Between the two wheels on each flank of a pool robot there is an opening that shows the track's inside. Close it, but let water and sand out. Positions are from the floor midway between the axles, and outward from the chassis wall.

The axles lie 100 mm ahead and behind, 83 mm up. They carry turning discs of 148 mm, from 46.5 to 53 mm out. The track's outer edge is 46 mm out. Anything that reaches further inward must stay between the track's runs, from 12 to 154 mm up. The wall has two sockets that stand 20 mm out from it, at ±20 mm and 138 mm up; their bore widens from 10.3 mm at the wall to 10.7 mm at the mouth. It also has four slots 7.8 mm wide and 3.5 mm high, at ±34.5 mm, from 19.9 to 23.4 and from 142.6 to 146.1 mm up. The wall is 4.0 mm thick at the lower slots and 2.7 mm at the upper ones. The discs take knocks first. 40,000 a year, for use in sun and pool water.

The opening is shaped by the discs, so the cover is a plate 132 mm long and 143 mm high with two arcs of 76.5 mm radius cut out, 2.5 mm clear of them. ASA stands the sun, and injection moulding gives plate, posts and clips in one piece.

Two cross-ribbed posts enter the sockets by 19 mm and carry the cover. Four clips only hold it in. Each hooks 1.2 mm behind the edge of its slot and is about 50 mm long. Its strain on fitting is 1.5 × 4.2 × 1.2 / 50² = 0.3%, so it stands being fitted and taken off many times. But the catches are square and don't give way to a pull: to take the cover off, each hook is first pressed back from inside the chassis, the upper ones down and the lower ones up. Two slides form the catches.

The face has a sunk arch, 1.6 mm deep, with eight grooves at 11 mm pitch. The middle six go through as slots 2 mm wide and let water and sand out. The wall behind the arch steps inward with it and stays 2.5 mm thick between the grooves.

The model, in CadQuery:

```python
"""Side cover. x runs along the robot from midway between the axles, y up from their height, 83 mm above the floor; z points outward, and the chassis wall lies at z = 136."""

import math
import cadquery as cq

WALL = 2.5  # covers
DRAFT = 1
FINE_DRAFT = 0.6  # ribs, seats and deep walls
SIDES = (1, -1)  # the two ways along the robot
AXLE_Y, AXLE_Z = 100, 83
FENDER_Z = 175
COVER_X, COVER_RIM_X, COVER_HALF_L, COVER_Z, COVER_ARC_R = 188, 183, 66, (10, 153), 76.5
VENT_TOP_Z, VENT_BEAD, VENT_DEPTH = 53, 3.5, 1.6  # a sunk arch, whose flanks follow the wheels behind a bead
VENT_GROOVES, VENT_SLOTS, VENT_PITCH, VENT_W, VENT_GROOVE_DEPTH = 8, 6, 11, 2, 1  # the middle grooves go through, as drain slots
TUB_X = 136
TUB_TOP_Z = FENDER_Z
TUB_T = 2.4
CLIP_Y, CLIP_Z, CLIP_W, CLIP_T, CLIP_BARB = 34.5, (AXLE_Z - 62, AXLE_Z + 62), 7, 2.2, 1.2  # side cover clips
POST_Y = 20
POST_Z = 138
POST_D = 10


def tan(degrees):
    return math.tan(math.radians(degrees))


def polar(radius, degrees):
    return radius * math.cos(math.radians(degrees)), radius * math.sin(math.radians(degrees))


def peg(at, d, length, draft=DRAFT):
    """A round core pin: d across at `at`, widening upward by the draft."""
    return cq.Solid.makeCone(d / 2, d / 2 + length * tan(draft), length, cq.Vector(*at), cq.Vector(0, 0, 1))


def rib(x, y, root, tip, draft=FINE_DRAFT):
    """A rib along z; it spans x and y at its tip and widens to its root."""
    width, length = abs(x[1] - x[0]), abs(y[1] - y[0])
    grow = abs(tip - root) * tan(draft)
    return (
        cq.Workplane("XY", origin=(sum(x) / 2, sum(y) / 2, root))
        .rect(width + 2 * grow, length + 2 * grow)
        .workplane(offset=tip - root)
        .rect(width, length)
        .loft(ruled=True)
    )


COVER_LOW, COVER_HIGH = (z - AXLE_Z for z in COVER_Z)


def vent_arch(level, grow=0):
    """A round top, tangent to two flanks about the axles."""
    flank, drop, foot = COVER_ARC_R + VENT_BEAD, AXLE_Z - VENT_TOP_Z, COVER_LOW - 2
    crown = (AXLE_Y ** 2 + drop ** 2 - flank ** 2) / (2 * (flank - drop))
    knee = math.degrees(math.atan2(drop + crown, AXLE_Y))
    toe = math.degrees(math.asin(-foot / (flank - grow)))

    def spot(side, angle):
        u, v = polar(flank - grow, angle)
        return side * (AXLE_Y - u), -v

    return (
        cq.Workplane("XY", origin=(0, 0, level))
        .moveTo(*spot(1, toe))
        .threePointArc(spot(1, (toe + knee) / 2), spot(1, knee))
        .threePointArc((0, grow - drop), spot(-1, knee))
        .threePointArc(spot(-1, (toe + knee) / 2), spot(-1, toe))
        .close()
    )


def vent_recess(wall=0):
    floor = COVER_X - VENT_DEPTH - wall
    ends = [vent_arch(floor, wall - VENT_DEPTH * tan(20)), vent_arch(COVER_X, wall)]
    return cq.Workplane(obj=cq.Solid.makeLoft([end.val() for end in ends], True))


def cover_room(wall=2, roof=WALL):
    """The hollow back of a side cover."""
    room = rib(
        (-COVER_HALF_L + wall, COVER_HALF_L - wall),
        (COVER_LOW + wall, COVER_HIGH - wall),
        COVER_RIM_X - 1,
        COVER_X - roof,
        DRAFT,
    )
    for x in (AXLE_Y, -AXLE_Y):
        room = room.cut(peg((x, 0, COVER_RIM_X - 1), 2 * (COVER_ARC_R + wall), 9))
    return room


def tub_inner_x(z):
    return TUB_X - TUB_T - (TUB_TOP_Z - z) * tan(FINE_DRAFT)


def clip_catch(z):
    return tub_inner_x(z) - 0.2


inner, floor = COVER_X - WALL, COVER_X - VENT_DEPTH

cover = rib((-COVER_HALF_L, COVER_HALF_L), (COVER_LOW, COVER_HIGH), COVER_RIM_X, COVER_X, DRAFT)
for x in (AXLE_Y, -AXLE_Y):
    cover = cover.cut(peg((x, 0, COVER_RIM_X), 2 * COVER_ARC_R, 10))
cover = cover.cut(cover_room().cut(vent_recess(WALL))).cut(vent_recess())

under_arch = vent_arch(COVER_RIM_X, -0.9).extrude(6)
grooves = (  # each runs from the arch down through the cover's edge
    cq.Workplane("XY", origin=(0, COVER_LOW - 1, floor - VENT_GROOVE_DEPTH))
    .rarray(VENT_PITCH, 1, VENT_GROOVES, 1)
    .box(VENT_W, 1 - COVER_LOW, VENT_DEPTH + VENT_GROOVE_DEPTH, centered=(True, False, False))
)
slots = (
    cq.Workplane("XY", origin=(0, COVER_LOW + 3, COVER_RIM_X))
    .rarray(VENT_PITCH, 1, VENT_SLOTS, 1)
    .box(VENT_W, -COVER_LOW - 3, floor - COVER_RIM_X, centered=(True, False, False))
)
cover = cover.cut(grooves.intersect(under_arch)).cut(slots.intersect(under_arch))

for z in CLIP_Z:  # four clips into the chassis
    out, up, catch = math.copysign(1, z - AXLE_Z), z - AXLE_Z, clip_catch(z)
    root = (inner if up > 0 else floor - WALL) + 0.5
    barb = [
        (up, catch - 3.8),
        (up + out * 0.6, catch - 3.8),
        (up + out * (CLIP_T / 2 + CLIP_BARB), catch - 0.6),
        (up + out * (CLIP_T / 2 + CLIP_BARB), catch),
        (up, catch),
    ]
    clip = (
        rib((-CLIP_W / 2, CLIP_W / 2), (up - 0.7, up + 0.7), root, catch - 4)
        .union(rib((-3.2, 3.2), (up, up + out * (CLIP_T / 2 + CLIP_BARB + 0.1)), root, TUB_X))
        .union(cq.Workplane("YZ").polyline(barb).close().extrude(3, both=True))
    )
    for side in SIDES:
        cover = cover.union(clip.translate((side * CLIP_Y, 0, 0)))

# cross-ribbed posts
post = rib((-POST_D / 2, POST_D / 2), (-0.45, 0.45), inner + 1, TUB_X + 1).union(
    rib((-0.45, 0.45), (-POST_D / 2, POST_D / 2), inner + 1, TUB_X + 1)
)
for side in SIDES:
    cover = cover.union(post.translate((side * POST_Y, POST_Z - AXLE_Z, 0)))

result = cover
```
